We need a part that stands an upright slide on a horizontal carriage. Take the centre of the carriage's top face as datum, y toward its motor.

The carriage's face is 30 wide and 36 long. It has M3 threads 6 deep at x ±10, y -14 and +1. At x ±10, y ±7.5 are 6 mm counterbores with screw heads 1 mm down. At the end of travel a motor plate, 5 high, stands at y = 20.5.

The upright's back is 30 wide, with a groove 11 x 0.5 down its middle, and faces the motor. It has M3 threads at x ±10, 10 and 25 above its lower end, usable to 5. On its centreline at the same heights are slots 3.05 wide and 4 tall, with their floor 2.5 in from the back. It covers the carriage face once fitted.

It weighs 0.6 kg and carries 20 N, 38 in front of its back, plus a 10 N push along y up to 182 above its lower end. The load should sit close over the carriage. Indoors, 400 a year.

The push governs: 10 N at 182 mm is 1.8 N m, and the hanging weights bring it to about 2.8 N m at the corner. I mill an L in one piece from 6061-T6, so no joint sits in that corner, and anodise it.

The tongue is 7 thick and 30 high. Behind it a 5 wide rib runs out to the foot's edge, which puts the tongue's face at y = 6, as far back as the 36 long foot allows. Across the lower screw row, without the rib, stress is about 16 MPa. The rib's 4.5 fillets stop just short of the screw heads.

The foot is 9 thick, with its screw heads sunk because the upright stands over them. Two pegs, 5.94 across and 0.9 high, use opposite counterbores and stop 0.1 above the heads there. Two pressed dowels stand out 2.4 from the tongue into the upright's slots. The two faces that seat the upright, on the tongue and on top of the foot, are milled with the part standing on its finished underside, which keeps the upright square.

The model, in CadQuery:

```python
"""Bracket. Its foot lies on z = 0, over the carriage's middle."""

import cadquery as cq

WIDTH = 30
EDGE = 0.3  # edge break and lead-in
M3_CLEAR = 3.4
M3_SINK = 6
BLOCK_HOLES_X = 20
BLOCK_HOLES_Y = 15
ROW_SPAN = 20  # across the tongue's screws
DOWEL_HOLE, DOWEL_DRILL, REAMER_ROOM = 2.98, 2.8, 0.5  # 0.02 of press
CARRIAGE_LENGTH = 36
TOOL_HOLE_SHIFT = -6.5
FOOT, TONGUE, TONGUE_HEIGHT, TONGUE_CHAMFER = 9, 7, 30, 1
TONGUE_FACE = 6  # from the carriage's middle
RIB, RIB_FILLET = 5, 4.5  # behind the tongue
TONGUE_ROWS = (10, 25)  # the tongue's screws and dowels above the foot
FOOT_GRIP = 3  # under the heads of the foot's screws
PEG, PEG_HIGH = M3_SINK - 0.06, 0.9  # two under the foot, in opposite counterbores of the carriage
TONGUE_DOWEL_DEEP = 3.6
TONGUE_BACK, TONGUE_TOP, HEEL = TONGUE_FACE + TONGUE, FOOT + TONGUE_HEIGHT, CARRIAGE_LENGTH / 2
RIB_TOP = TONGUE_TOP - TONGUE_CHAMFER


def pair(span):
    return (-span / 2, span / 2)


def grid(across, along, shift=0):
    return [(x, y + shift) for y in pair(along) for x in pair(across)]


def rows(span, places):
    return [(x, y) for y in places for x in pair(span)]


BLOCK_HOLES = grid(BLOCK_HOLES_X, BLOCK_HOLES_Y)
TOOL_HOLES = grid(BLOCK_HOLES_X, BLOCK_HOLES_Y, TOOL_HOLE_SHIFT)
TONGUE_HOLES = rows(ROW_SPAN, [FOOT + z for z in TONGUE_ROWS])
TONGUE_DOWELS = [(0, TONGUE_FACE, FOOT + z) for z in TONGUE_ROWS]
PEGS = [BLOCK_HOLES[0], BLOCK_HOLES[-1]]


def dowel_hole(deep):
    """The room of a reamed hole for a pressed dowel, from z = 0 down; the dowel stops where the reaming ends."""
    drilled = deep + REAMER_ROOM
    return (
        cq.Workplane("XZ")
        .polyline([(0, 0), (0, -drilled), (DOWEL_DRILL / 2, -drilled), (DOWEL_DRILL / 2, -deep),
                   (DOWEL_HOLE / 2, -deep), (DOWEL_HOLE / 2, -EDGE), (DOWEL_HOLE / 2 + EDGE, 0)])
        .close()
        .revolve(360, (0, 0, 0), (0, 1, 0))
    )


# tongue and rib
tongue = (
    cq.Workplane("XY", origin=(0, 0, FOOT))
    .polyline([(-WIDTH / 2, TONGUE_FACE), (WIDTH / 2, TONGUE_FACE), (WIDTH / 2, TONGUE_BACK), (RIB / 2, TONGUE_BACK),
               (RIB / 2, HEEL), (-RIB / 2, HEEL), (-RIB / 2, TONGUE_BACK), (-WIDTH / 2, TONGUE_BACK)])
    .close()
    .extrude(TONGUE_HEIGHT)
    .edges("|Z").edges("<<Y[1]").edges("not (<X or >X)")
    .fillet(RIB_FILLET)
)

# the rib's slope and the tongue's chamfer
slope = (
    cq.Workplane("YZ")
    .polyline([(HEEL, FOOT), (HEEL, TONGUE_TOP), (TONGUE_BACK - TONGUE_CHAMFER, TONGUE_TOP), (TONGUE_BACK, RIB_TOP)])
    .close()
    .extrude(WIDTH / 2, both=True)
)

pegs = cq.Workplane("XY").pushPoints(PEGS).circle(PEG / 2).extrude(-PEG_HIGH)

bracket = (
    cq.Workplane("XY")
    .box(WIDTH, CARRIAGE_LENGTH, FOOT, centered=(True, True, False))
    .union(tongue)
    .cut(slope)
    .union(pegs)
)

dowel = dowel_hole(TONGUE_DOWEL_DEEP).rotate((0, 0, 0), (1, 0, 0), 90)
for at in TONGUE_DOWELS:
    bracket = bracket.cut(dowel.translate(at))

result = (
    bracket
    .copyWorkplane(cq.Workplane("XY", origin=(0, 0, FOOT)))
    .pushPoints(TOOL_HOLES)
    .cboreHole(M3_CLEAR, M3_SINK, FOOT - FOOT_GRIP)
    .copyWorkplane(cq.Workplane("XZ", origin=(0, TONGUE_FACE, 0)))
    .pushPoints(TONGUE_HOLES)
    .hole(M3_CLEAR, TONGUE)
)
```
